- Carries the magnets of an inner-rotor motor and closes their magnetic circuit.
- 28 arc magnets of NdFeB N48SH, 20 mm long and 2.5 mm thick, each 10.5° wide, with an inner radius of 29.1 mm, are bonded round it. Their poles alternate.
- The stator's bore is 64 mm; the air gap must stay at 0.4 mm all round.
- Datum: the magnets' rear end; heights run forward.
- The rotor's hub has a knurled rim, 54.86 mm across, from 7.8 to 10.2 mm, which enters from the rear.
- Fixed parts reach inside: 52 mm across up to 1 mm, and 52.6 mm from 16 mm on.
- Peak torque 9.6 N m; up to 2,400 rpm.
- 1,500 a year.

The yoke must conduct flux, so it is steel: plain S355, turned from tube. The magnets' seat and the hub's seat are cut in one chucking, because any error between them would eat into the 0.4 mm air gap.

The outside is 58.14 mm, which leaves 0.03 mm a side for adhesive. From the rear end up to the hub's rim the bore is 54.8 mm and the wall 1.67 mm. Half a magnet's flux passes there. N48SH has a remanence of about 1.38 T; with 0.43 mm of air gap and adhesive, a magnet gives 1.38 T / (1 + 1.05 × 0.43 / 2.5) = 1.17 T. The wall must then carry 2.8 mm × 1.17 T / 1.67 mm = 1.96 T, which saturates structural steel. With no current in the winding, this reaches over only some 2 mm between neighbouring magnets: at about 25,000 A/m it takes 50 A of the 5,200 A that two magnets drive. That costs about 1% of the flux, so the wall can stay.

Beyond the rim the bore narrows to 53.8 mm. The step stops the hub as it is pressed in, and 0.6 mm still remains to the fixed part inside. The sleeve is 20 mm long, the same as the magnets, so it backs them over their whole length.

CAD program (CadQuery, mm):

```python
"""Rotor yoke."""

import cadquery as cq

EDGE = 0.3
BOND = 0.06
STACK_Z, STACK_TOP = 16, 36
STATOR_BORE = 64
AIR_GAP = 0.4
MAGNET_T = 2.5
MAGNET_R = STATOR_BORE / 2 - AIR_GAP - MAGNET_T
YOKE_BORE = 53.8
YOKE_SEAT = 54.8
ROTOR_WEB = (23.8, 26.2)

outer_r = MAGNET_R - BOND / 2
seat_r = YOKE_SEAT / 2
bore_r = YOKE_BORE / 2
height = STACK_TOP - STACK_Z
seat_top = ROTOR_WEB[1] - STACK_Z

# (radius, z) up the outside and back down the bore, with every outer corner chamfered
yoke = (
    cq.Workplane("XZ")
    .polyline([
        (outer_r - EDGE, 0),
        (outer_r, EDGE),
        (outer_r, height - EDGE),
        (outer_r - EDGE, height),
        (bore_r + EDGE, height),
        (bore_r, height - EDGE),
        (bore_r, seat_top),
        (seat_r, seat_top),
        (seat_r, EDGE),
        (seat_r + EDGE, 0),
    ])
    .close()
    .revolve(360, (0, 0, 0), (0, 1, 0))
)

result = yoke
```
